The bracket hangs a flange motor on a vacuum pump and holds the two shafts in line. Datum: the pump's joint face, z = 0, and the shaft's axis.

- Pump: a round pilot of 145.94, 4 high; four M12 threads on 176, at 45°.
- Motor, at z = 169: flange 250, spigot 180 × 4, four M12 studs on 215, at 45°.
- Motor: 45 kg, centre of mass about 170 beyond its flange; peak torque 29 N m.
- Lifting the pump: a web sling, choked round the drum beside the band at the motor end, takes 117 kg.
- Inside: a seal housing of 142 diameter to z = 47, then a coupling guard of 100 diameter.
- The coupling's set screws are reached from the sides, between z = 55 and 140.
- An oil fitting points up at z = 27 and a water fitting down at z = 35. Both have 17 flats and are tightened from outside; the oil cup's neck is 28. A second water fitting points sideways at z = 35.
- A place for an 80 × 52 label. 300 a year.

Alignment decides this part. A one-piece drum in cast iron lets both spigot bores be turned in one chucking, so they share one axis. It is cast lying, round a single core.

Strength is no concern. At the pump joint the motor's moment is 45 × 9.81 × 0.34 = 150 N m, and even beside the windows the drum sees under 2 MPa. The lifting sling pulls with 117 × 9.81 = 1150 N; even if one strip between the windows bore all of it as a cantilever 119 long, it would see about 12 MPa, which cast iron bears easily. The drum's wall is 9.5.

Two windows, each 78° wide from z = 23 to 142, give access to the set screws and let the sideways water fitting out. Holes of 40 above and 28 below pass a long 17 socket, and the upper one also clears the cup's neck.

The pump flange is 18 thick, with a flat pad inside for the screw heads. The ring at the motor is 27 deep. Its M12 threads are 23 deep and their core holes run deeper still, so a boss behind each keeps the drill in iron. The label gets a raised pad on top. The pad's outline is 83 × 55, of which its rounded edges leave 80.5 × 52.5 flat. An outline of 80 × 52 would leave only 77.5 × 49.5, and the label would overhang by 1.3 all round.

CAD program (FreeCAD, mm):

```python
"""Motor bracket."""

import math
import FreeCAD as App
import Part
from FreeCAD import Vector

BODY_R, DRUM_R = 124, 124.5
CASING_END = 150
PLATE_T = 60
PLATE_END = CASING_END + PLATE_T
DRIVE_COVER_L = 73
BRACKET_AT, BRACKET_L = PLATE_END + DRIVE_COVER_L, 169
BOSS_BLEND = 3
BREAK = 0.5
BLEND = 4
PITCH = {4: 0.7, 5: 0.8, 6: 1, 8: 1.25, 10: 1.5, 12: 1.75}
CLEAR = {4: 4.5, 5: 5.5, 6: 6.6, 8: 9, 10: 11, 12: 13.5}
DRILL_POINT, TAP_RUN_OUT = 0.3, 2.5  # in diameters, and in pitches
SPOT = 2
PILOT_D = 146
CUP_AT = 310
NIPPLE_AT = 318
BRACKET_FLANGE, BRACKET_CIRCLE = 18, 176
BRACKET_RIM, BAND_W, BAND_R = 27, 21.5, 126.5  # the ring that takes the motor, and its band outside
WINDOW_AT, WINDOW_ANGLE, WINDOW_CORNER, WINDOW_EDGE = 23, 78, 7, 2
LABEL_AT, LABEL_L, LABEL_W, LABEL_LEAN, LABEL_SLOPE = 93, 83, 55, 15, 25  # the raised pad for the pump's label of 80 x 52; rounding its edges takes 2.5 off each size
STUD_BOSS, STUD_BOSS_H = 24, 12
MOTOR_TAP = 23
BRACKET_PAD_R = 99
CUP_HOLE, NIPPLE_HOLE, BRACKET_WALL = 40, 28, 9  # a long 17 socket passes either hole
MOTOR_SPIGOT = 180
MOTOR_CIRCLE = 215

ORIGIN, Z_AXIS = Vector(0, 0, 0), Vector(0, 0, 1)


def polar(r, angle):
    return Vector(r * math.cos(math.radians(angle)), r * math.sin(math.radians(angle)), 0)


def circle_of(d, n):
    """Places on a bolt circle; they straddle the centre lines."""
    return [polar(d / 2, 180 / n + 360 * k / n) for k in range(n)]


def outline(points):
    """A closed outline of (x, z); a third number rounds that corner."""
    places = [Vector(p[0], 0, p[1]) for p in points]
    corners, arcs = [], []
    for k, p in enumerate(places):
        if len(points[k]) == 2:
            corners.append((p, p))
            arcs.append(None)
            continue
        r = points[k][2]
        before = (places[k - 1] - p).normalize()
        after = (places[(k + 1) % len(places)] - p).normalize()
        half = before.getAngle(after) / 2
        start = p + before * (r / math.tan(half))
        end = p + after * (r / math.tan(half))
        middle = p + (before + after).normalize() * (r / math.sin(half) - r)
        corners.append((start, end))
        arcs.append(Part.Arc(start, middle, end).toShape())
    edges = []
    for k, (start, end) in enumerate(corners):
        if arcs[k]:
            edges.append(arcs[k])
        edges.append(Part.LineSegment(end, corners[(k + 1) % len(corners)][0]).toShape())
    return Part.Wire(edges)


def turned(points, angle=360):
    """A round boss or cutter from its half section of (radius, z)."""
    return Part.Face(outline(points)).revolve(ORIGIN, Z_AXIS, angle)


def on_drum(edge):
    """Whether an edge ends on the drum's outside, between the flange and the band."""
    return all(
        abs(math.hypot(v.X, v.Y) - DRUM_R) < 0.01 and WINDOW_AT - 1 < v.Z < BRACKET_L - BRACKET_RIM + 1
        for v in edge.Vertexes
    )


BRACKET_SCREWS = circle_of(BRACKET_CIRCLE, 4)
MOTOR_HOLES = circle_of(MOTOR_CIRCLE, 4)
BRACKET_HOLES = [(90, CUP_AT - BRACKET_AT, CUP_HOLE), (270, NIPPLE_AT - BRACKET_AT, NIPPLE_HOLE)]


def label_outline(y, grow):
    """The label pad's rounded outline, at a distance from the shaft."""
    w, l, r = LABEL_W / 2 + grow, LABEL_L / 2 + grow, BLEND + grow
    wire = outline([(-w, LABEL_AT - l, r), (w, LABEL_AT - l, r), (w, LABEL_AT + l, r), (-w, LABEL_AT + l, r)])
    return wire.translated(Vector(0, y, 0))


def bracket_drum():
    band = BRACKET_L - BAND_W
    drum = turned([
        (0, 0), (BODY_R, 0), (DRUM_R, 0.5), (DRUM_R, band - 2, 2), (BAND_R, band, 2),
        (BAND_R, BRACKET_L - 1), (BAND_R - 1, BRACKET_L), (0, BRACKET_L),
    ]).rotated(ORIGIN, Z_AXIS, -90)
    top = BAND_R + BREAK
    spread = BRACKET_WALL * math.tan(math.radians(LABEL_SLOPE))
    label = Part.makeLoft([label_outline(top, 0), label_outline(top - BRACKET_WALL, spread)], True, True)
    drum = drum.fuse(label)
    drum = drum.makeFillet(WINDOW_EDGE, [e for e in drum.Edges if on_drum(e)])
    drum = drum.makeFillet(WINDOW_EDGE, [e for e in drum.Edges if all(v.Y > top - 0.01 for v in e.Vertexes)])
    return drum.rotated(ORIGIN, Z_AXIS, LABEL_LEAN)


def bracket_windows():
    """One on each side, with sills that point at the shaft."""
    rim = BRACKET_L - BRACKET_RIM
    window = turned([
        (BRACKET_PAD_R, WINDOW_AT), (BAND_R + BLEND, WINDOW_AT), (BAND_R + BLEND, rim), (BRACKET_PAD_R, rim),
    ], WINDOW_ANGLE)
    sills = [e for e in window.Edges if isinstance(e.Curve, Part.Line) and e.BoundBox.ZLength < 1]
    window = window.makeFillet(WINDOW_CORNER, sills)
    return [window.rotated(ORIGIN, Z_AXIS, side - WINDOW_ANGLE / 2) for side in (0, 180)]


def bracket_room():
    """The cored inside; it leaves the pad under the screw heads and the bosses for the motor studs."""
    rim, wall, pad, web = BRACKET_L - BRACKET_RIM, BODY_R - BRACKET_WALL, BRACKET_FLANGE, BRACKET_FLANGE - SPOT
    pilot, spigot = PILOT_D / 2, MOTOR_SPIGOT / 2
    core = turned([
        (0, 0), (pilot + BREAK, 0), (pilot, BREAK), (pilot, pad), (BRACKET_PAD_R, pad),
        (BRACKET_PAD_R + SPOT, web, 3), (wall, web, BLEND), (wall, rim, BLEND), (spigot, rim),
        (spigot, BRACKET_L - BREAK), (spigot + BREAK, BRACKET_L), (0, BRACKET_L),
    ]).rotated(ORIGIN, Z_AXIS, -90)
    boss = turned([
        (0, rim - STUD_BOSS_H), (STUD_BOSS / 2, rim - STUD_BOSS_H, BLEND + 1),
        (STUD_BOSS / 2 + 1, rim + 2), (0, rim + 2),
    ])
    room = core.cut([boss.translated(p) for p in MOTOR_HOLES])

    # the edges where the bosses meet the wall and the rim
    roots = []
    for edge in room.Edges:
        middle = edge.valueAt((edge.FirstParameter + edge.LastParameter) / 2)
        near = any(math.hypot(middle.x - p.x, middle.y - p.y) < STUD_BOSS for p in MOTOR_HOLES)
        if near and BRACKET_L / 2 < middle.z < rim + 1 and not core.isInside(middle, 0.01, False):
            roots.append(edge)
    return room.makeFillet(BOSS_BLEND, roots)


def bracket_casting():
    casting = bracket_drum().cut(bracket_windows())
    edges = [e for e in casting.Edges if on_drum(e) and all(abs(v.X) > abs(v.Y) for v in e.Vertexes)]
    casting = casting.makeFillet(WINDOW_EDGE, edges)
    return casting.cut(bracket_room()).removeSplitter()


def tapped_hole(d, depth):
    """The core hole goes 2.5 pitches deeper."""
    core, deep = d - PITCH[d], depth + TAP_RUN_OUT * PITCH[d]
    return turned([
        (0, 0), (d / 2, 0), (d / 2, -depth), (core / 2, -depth), (core / 2, -deep), (0, -deep - DRILL_POINT * core),
    ])


holes = [Part.makeCylinder(CLEAR[12] / 2, BRACKET_FLANGE, p) for p in BRACKET_SCREWS]
holes += [tapped_hole(12, MOTOR_TAP).translated(p + Vector(0, 0, BRACKET_L)) for p in MOTOR_HOLES]
for angle, z, size in BRACKET_HOLES:  # for the oil cup and the water nipple
    depth = BRACKET_WALL + 4
    hole = turned([(0, 0), (size / 2, 0), (size / 2, -depth), (0, -depth - DRILL_POINT * size)])
    place = App.Placement(polar(BODY_R + 1, angle) + Vector(0, 0, z), App.Rotation(Z_AXIS, polar(1, angle)))
    holes.append(hole.transformed(place.toMatrix()))

result = bracket_casting().cut(holes)
Part.show(result)
```
